A drone's hub needs a removable underside, 60 a year, for rain and 3 g landings. From the hub's centre, y forward, in mm: the shell's flange has corners at (±138, ±27), (±141.5, ±80), (±111, ±141), (±43, ±189) and M3 inserts at (±131, ±74), (±57, ±168). Leg sockets stand 0.5 mm outside its edges from (±141.5, ±80) to (±111, ±141). A 1.5 kg camera turret hangs on M4 rubber mounts at (±74, 10) and (±74, 90); its 50 mm drive sways about 3 mm at (0, 50), in a membrane with M3 screws 34.5 fore, aft and aside. A 400 V filter has M3 taps at (±28.5, −126 ± 28.5). M12 tether plug: (68, −68). Switch: M12 neck at (−76, −34), M3 taps 20 fore and aft. M6 aerial: (−115, 22). Altimeter: lead at (−58, −130), M3 taps 8 to each side. Sounder, glued on inside: sound port at (58, −140). M4 eyes at (±130, 0) pull on the frame behind.

This is a flat cover with many holes, so I rout it from sheet in one set-up. Phenolic laminate insulates beside the 400 V filter and costs less than carbon.

At 3 g the turret pulls with 44 N, or 11 N at each mount, and the eyes load the frame rather than the cover. That allows 2 mm, at about 240 g; each further millimetre would add some 120 g.

The outline stays on or just inside the flange's edge, with 4 mm corner radii. The drive's hole is 58 mm, which leaves 4 mm all round for its 3 mm sway. Every thread is in a neighbour, so all holes here are plain: 3.4 mm for M3, 4.5 mm for M4, 12.3 mm for the two M12 necks and 6.5 mm for the aerial, the altimeter's lead and the sounder's port.

The part in OpenSCAD (millimetres):

```openscad
// Belly plate.

$fn = 96;

function ring(radius, count, start = 0) =
    [for (k = [0 : count - 1]) let (a = start + 360 * k / count) radius * [cos(a), sin(a)]];

function corners(x, y) = [[x, y], [-x, y], [-x, -y], [x, -y]];

function pair(x, y = 0) = [[x, y], [-x, y]];

// The upper half of the outline, from its quarter.
function half_round(quarter) =
    concat(quarter, [for (i = [len(quarter) - 1 : -1 : 0]) [-quarter[i][0], quarter[i][1]]]);

// The whole outline, anticlockwise, from its quarter.
function all_round(quarter) =
    let (half = half_round(quarter)) concat(half, [for (p = half) -p]);

function shifted(spots, to) = [for (p = spots) p + to];

CLEAR_3 = 3.4;
CLEAR_4 = 4.5;
NOSE_Y = 189;
BELLY_T = 2;
BELLY_OUTLINE = all_round([[138, 27], [141, 80], [110.5, 141], [43, NOSE_Y]]);
BELLY_SCREWS = all_round([[131, 74], [57, 168]]);
BRIDLE_EYES = pair(130);
MODEM_AT = [0, -126];
MODEM_SCREWS = corners(28.5, 28.5);
HOOD_AT = [-58, -130];
HOOD_SCREWS = pair(8);
SWITCH_AT = [-76, -34];
SWITCH_SCREWS = [[0, 20], [0, -20]];
SOUNDER_AT = [58, -140];
INLET_AT = [68, -68];
INLET_THREAD = 12;
AERIAL_AT = [-115, 22];
BALL_Y = 50;
DAMPERS = corners(74, 40);
DIAPHRAGM_SCREWS = ring(34.5, 4);
DRIVE_D = 50;

module holes(d, spots) {
    for (p = spots) translate(p) circle(d = d);
}

// A polygon with its outer and inner corners rounded.
module section(points, r) {
    offset(r = r) offset(delta = -r)
        offset(r = -r) offset(delta = r)
            polygon(points);
}

linear_extrude(BELLY_T)
difference() {
    section(BELLY_OUTLINE, r = 4);
    holes(CLEAR_3, concat(
        BELLY_SCREWS,
        shifted(MODEM_SCREWS, MODEM_AT),
        shifted(HOOD_SCREWS, HOOD_AT),
        shifted(SWITCH_SCREWS, SWITCH_AT)
    ));
    holes(CLEAR_4, concat(BRIDLE_EYES, shifted(DAMPERS, [0, BALL_Y])));
    holes(6.5, [AERIAL_AT, HOOD_AT, SOUNDER_AT]);
    holes(INLET_THREAD + 0.3, [INLET_AT, SWITCH_AT]);
    holes(DRIVE_D + 8, [[0, BALL_Y]]);
    holes(CLEAR_3, shifted(DIAPHRAGM_SCREWS, [0, BALL_Y]));
}
```
